Design the seat for the return filter on a demolition robot's oil tank. The filter pushes in sideways through the tank's wall.

All sizes are from the filter's axis and the wall's outer face. The wall is 4.8 mm mild steel with an 82 mm hole. The filter's bowl is 80 mm in diameter. Its own flange is 136 mm across and 10 mm thick, with clearance holes for M8 × 25 bolts at ±41 mm both ways. An O-ring, 92 mm inside with a 3 mm cord, sits in the filter's face. A fixed frame plate begins 17.3 mm out from the wall, with a 160 mm hole round the filter.

The filter weighs 2.6 kg and carries a stiff hose on a shaking machine. No oil may seep out, even past the bolts. We make 120 a year.

The tank's wall is too thin to hold threads or seal an O-ring, so a thick ring is welded onto it. It is cut from S235 plate, which welds to the tank, and its outer face is machined flat for the O-ring.

The outside is 136 mm, like the filter's flange, and leaves 12 mm all round in the frame's hole. The thickness is 16.5 mm: the bolts enter by 25 − 10 = 15 mm, stop short of the wall, and the face stays just inside the frame plate.

Four M8 threads lie 58 mm from the axis. The O-ring ends at 49 mm and the hole's edge begins at 54 mm, so the seal runs on unbroken metal. The 88 mm bore is wider than the wall's hole, which leaves a 3 mm step for a weld inside. With another weld outside, oil cannot creep under the ring to the bolts.

CAD program (CadQuery, mm):

```python
"""Filter flange."""

import cadquery as cq

FILTER_D = 80
FILTER_FLANGE = 136
FILTER_BOLTS = [(x, y) for x in (-41, 41) for y in (-41, 41)]
FILTER_SEAT = 16.5

thickness = FILTER_SEAT

result = (
    cq.Workplane("XY")
    .circle(FILTER_FLANGE / 2)
    .circle((FILTER_D + 8) / 2)
    .pushPoints(FILTER_BOLTS)
    .circle(8 / 2)
    .extrude(thickness)  # welded inside and out, so that no bolt hole reaches the oil
)
```
